Two heavy-duty cable sockets have to be mounted at the back of a robot's steel column, over a window 114 mm wide and 124 mm high. From the window's centre, the column has M5 threads at (±64, ±74), and its flat face is 152 mm wide between the rounded corners. The sockets sit one above the other at y = ±33; each needs an opening of 86 × 35 mm and four M4 screws on 103 × 32 mm, has a flange of 113 × 43 mm, and reaches 20 mm in behind its mounting face. Plugs are pushed in and pulled out by hand. The place is a dry hall, and 60 are needed a year.

The part closes the window and gives the sockets a thread to hold in. A flat sheet does both, so it is laser-cut from 4 mm S235 and zinc plated.

The thickness comes from the M4 threads: 4 mm holds 5.7 turns at 0.7 mm pitch, so the sockets need no nuts behind the panel, where nobody can reach once it is fitted. The 31 mm bar left between the two openings backs the sockets when a plug is pushed.

At 150 × 170 mm the panel stays on the column's 152 mm flat and laps the window by 18 mm at the sides and 23 mm above and below. Its own four holes are 5.5 mm, clear for M5, and lie 11 mm from the edges. The corners are R8. The threads are tapped in a jig after cutting.

CAD program (build123d, mm):

```python
"""Socket panel."""

from build123d import *

def corners(x, y): return [(-x, -y), (x, -y), (x, y), (-x, y)]


PANEL_W = 150
PANEL_H = 170
PANEL_T = 4
PANEL_R = 8
PANEL_SCREWS = corners(64, 74)
SOCKET_Y = (-33, 33)
SOCKET_CUT = (86, 35)
SOCKET_SCREWS = corners(103 / 2, 32 / 2)
CLEAR = {3: 3.4, 4: 4.5, 5: 5.5, 6: 6.6, 8: 9, 12: 13.5}

with BuildPart() as panel:
    with BuildSketch():
        RectangleRounded(PANEL_W, PANEL_H, PANEL_R)
        with Locations(*PANEL_SCREWS):
            Circle(CLEAR[5] / 2, mode=Mode.SUBTRACT)
        with Locations(*[(0, y) for y in SOCKET_Y]):
            RectangleRounded(*SOCKET_CUT, 2, mode=Mode.SUBTRACT)
            with Locations(*SOCKET_SCREWS):
                Circle(4 / 2, mode=Mode.SUBTRACT)
    extrude(amount=PANEL_T)

result = panel.part
```
